A 35 mm drive shaft runs out of a robot's forearm into its wrist and needs a housing for its two bearings. All distances run forward from the output face of the forearm's reducer.

The reducer has a 68 mm H7 bore and four M6 threads, 12 mm deep, on a 103 mm circle. The bearings are type 6007, 35 × 62 × 14 mm. The shaft's bevel gear backs on to the front one at 162 mm. Its teeth push sideways with up to 1,600 N at 203 mm. A 35 × 62 × 7 mm lip seal must keep the reducer's grease out at the back.

The wrist casting later slides over your part and centres on the reducer. It has a recess 120 mm across and 13 mm deep, then an 88 mm H7 bore as far as 48 mm, and beyond that never less than 81 mm. We make 3,000 robots a year.

With the gear overhung, the bearings should stand far apart. One sits at the reducer's face and the other ends at 162 mm, so their centres are 148 mm apart. The front one then carries 1,600 × 196 / 148 = 2.1 kN.

The housing is turned from C45 tube, since every working surface is round and on one axis. An 8 mm long spigot of 67.97 mm centres it in the reducer. The seal and the rear bearing share one 61.98 mm bore, which leaves a 3 mm wall at the spigot. Between the seats the bore narrows to 55 mm, and its shoulders back both bearings.

The 118 mm flange is 6 mm thick. With M6 heads on it that makes 12 mm, inside the wrist's 13 mm recess. The next step is 87.92 mm, an easy slide for the 88 mm bore, because the reducer already locates the wrist. The rest is 76 mm, 2.5 mm clear of the casting.

The model, in FreeCAD:

```python
"""Bearing sleeve. z runs forward from the rear end of the spigot, so the reducer's output face is at z = 8."""

import math
import FreeCAD as App
import Part
from FreeCAD import Vector

CLEAR = {4: 4.5, 5: 5.5, 6: 6.6, 8: 9, 10: 11, 12: 13.5, 16: 17.5, 20: 22}
GRIP = 0.02  # a P9 keyseat is this much narrower than its key, and an N7 seat than its bearing
PLAY = 0.03  # off a spigot or a shaft that slides into its bore


def polar(r, angle):
    return r * math.cos(math.radians(angle)), r * math.sin(math.radians(angle))


def ring(d, count, start=0.0):
    """Points evenly spaced on a circle."""
    return [polar(d / 2, start + 360 * k / count) for k in range(count)]


def spin(points):
    """Revolves (radius, height) about the z axis."""
    corners = [Vector(r, 0, z) for r, z in points]
    face = Part.Face(Part.makePolygon(corners + corners[:1]))
    return face.revolve(Vector(0, 0, 0), Vector(0, 0, 1), 360)


HOLLOW = 68
SLEEVE_D = 88
SLEEVE_FLANGE = 118


def contour(steps, edge, way):
    """(radius, z) along steps, with the proud corners chamfered; way is 1 outside and -1 inside."""
    points, z = [], 0
    for k, (d, length) in enumerate(steps):
        first, last = (not 0 <= i < len(steps) or way * (d - steps[i][0]) > 2 * edge for i in (k - 1, k + 1))
        points += [(d / 2 - way * edge, z), (d / 2, z + edge)] if first else [(d / 2, z)]
        z += length
        points += [(d / 2, z - edge), (d / 2 - way * edge, z)] if last else [(d / 2, z)]
    return points


def turn(outside, inside, edge=0.5):
    """Steps of (diameter, length) outside and inside."""
    return spin(contour(outside, edge, 1) + contour(inside, edge, -1)[::-1])


SLEEVE_SPIGOT = 8
outside = [(HOLLOW - PLAY, SLEEVE_SPIGOT), (SLEEVE_FLANGE, 6), (SLEEVE_D - 0.08, 40), (76, 116)]
inside = [(62 - GRIP, SLEEVE_SPIGOT + 14), (55, 134), (62 - GRIP, 14)]
piece = turn(outside, inside)

SLEEVE_HOLES = [Part.makeCylinder(CLEAR[6] / 2, 6, Vector(x, y, SLEEVE_SPIGOT)) for x, y in ring(103, 4, 45)]

result = piece.cut(SLEEVE_HOLES)
Part.show(result)
```
